- Joins one flange of a micro servo to a plate in a robot's hand. Each servo needs two, one at either end; 1,000 a year.
- Datum: the front face of that plate, at the centre of a clearance hole in it.
- From the plate: a 4-40 screw comes through the hole, square to the face, and ends 5.5 mm in front of it. It must pull the part against the plate.
- From the servo: the flange, 2 mm thick, lies at right angles to the plate, its upper face 3.2 mm below the centre of the plate's hole. Its hole is 7.3 mm in front of the plate's face and takes a 4-40 screw 9.5 mm long.
- Room: the servo's case begins 3.3 mm to one side of the hole's centre; on the other side a hand plate stands at 5.6 mm.
- Load: half of a 0.11 N m moment that tips the servo away from the plate.

What is needed is a small solid corner with two threads at right angles. Square nylon bar gives flat, true faces as bought; sawing to length, drilling in a jig and tapping finish it.

Bar of 6.35 mm just fits: half of it is 3.2 mm, which meets the flange and leaves 0.1 mm to the servo's case. The length is 11 mm, so the flange is backed for 3.7 mm beyond its screw. Over that lever, 55 N mm pulls the screw with about 15 N.

The lengthwise thread takes the screw from the plate, nearly nine turns in 5.5 mm. The crosswise thread lies 7.3 mm from the plate and its edge begins at 5.9 mm, so the two screws miss each other by 0.4 mm. Both threads run right through, which leaves no blind holes to tap.

The part in build123d (millimetres):

```python
"""Servo block. Tapped along its length for the clamp screw, and across for a flange of the roll servo."""

from build123d import *

THREAD = 2.85
BAR = 6.35  # square nylon bar for blocks
CROSS_Y = 4.6
ROLL_Y = -2.7
SERVO_BLOCK_L, SERVO_BLOCK_HOLE = 11.0, CROSS_Y - ROLL_Y  # a block over each flange of the roll servo
UP = (Align.CENTER, Align.CENTER, Align.MIN)

with BuildPart() as part:
    Box(BAR, BAR, SERVO_BLOCK_L, align=UP)
    with Locations(Pos(0, 0, 0), Pos(0, 0, SERVO_BLOCK_HOLE) * Rot(0, 90, 0)):
        Hole(THREAD / 2)

result = part.part
```
